A 7 kg aircraft lands by parachute at 5 m/s, and this skid under its chin must absorb 27 J of that, once per flight, within 32 mm of crush. It is bonded to a flat pad on the belly, 62 mm wide and 102 long; take the pad's centre as datum. The launch line pulls from a hook 104 mm aft and 9.5 mm below the datum. It runs forward along the middle, anywhere from 12° to 26° below the body's axis, and is 1.5 mm thick; it must not rub on the skid. The skid lands on grass and stones, may be wet, and has to recover for the next flight. Sixty are needed a year.

The skid has to turn 27 J into crush at a force that the floor can bear, then spring back. Expanded polypropylene does that at about 0.4 MPa, and a small mould gives the tapered shape.

It is 43.5 mm deep, 60 x 100 mm at the pad and 26 x 60 at the sole. The taper starts the landing softly and raises the force as the foam gives way. Over 29 mm it crushes about 67,000 mm³, and 67,000 x 0.4 = 27 J, with 14 mm of foam left.

At shallow angles the launch line would cut through the foam. A groove 7 mm wide and 22 deep runs the whole length and leaves the line 2.7 mm on each side. It opens slightly toward the sole. The sole's edges are rounded by 3 mm.

The part in build123d (millimetres):

```python
"""Chin skid, in the aircraft's coordinates: y forward, z up. The pad's centre, the brief's datum, lies at (0, -240, 65.5)."""

from build123d import *

HOOK_Y = -335  # the hook's shank; the line pulls from 9.5 mm aft of it
CHIN = ((60, 100, -240, 65.5), (26, 60, -238, 22))  # top and sole of the front skid: wide, long, y, z
CHIN_R, LINE_GROOVE = 9, (7, 44)  # the launch line has a groove in it: wide, z


def chin_outline(wide, long, y, z, grow=0.0):
    with BuildSketch(Plane.XY.offset(z)) as outline:
        with Locations((0, y)):
            RectangleRounded(wide + 2 * grow, long + 2 * grow, CHIN_R + grow)
    return outline.sketch.face()


sole, (wide, roof) = CHIN[1][3], LINE_GROOVE
with BuildPart() as skid:
    loft([chin_outline(*CHIN[0]), chin_outline(*CHIN[1])], ruled=True)
    fillet(skid.edges().group_by(Axis.Z)[0], 3)
    with BuildSketch(Plane.XZ) as groove:
        Polygon((wide / 2 + 0.8, sole - 1), (wide / 2, roof), (-wide / 2, roof), (-wide / 2 - 0.8, sole - 1), align=None)
        fillet(groove.vertices().group_by(Axis.Y)[-1], 3)
    extrude(amount=-HOOK_Y, mode=Mode.SUBTRACT)

result = skid.part
```
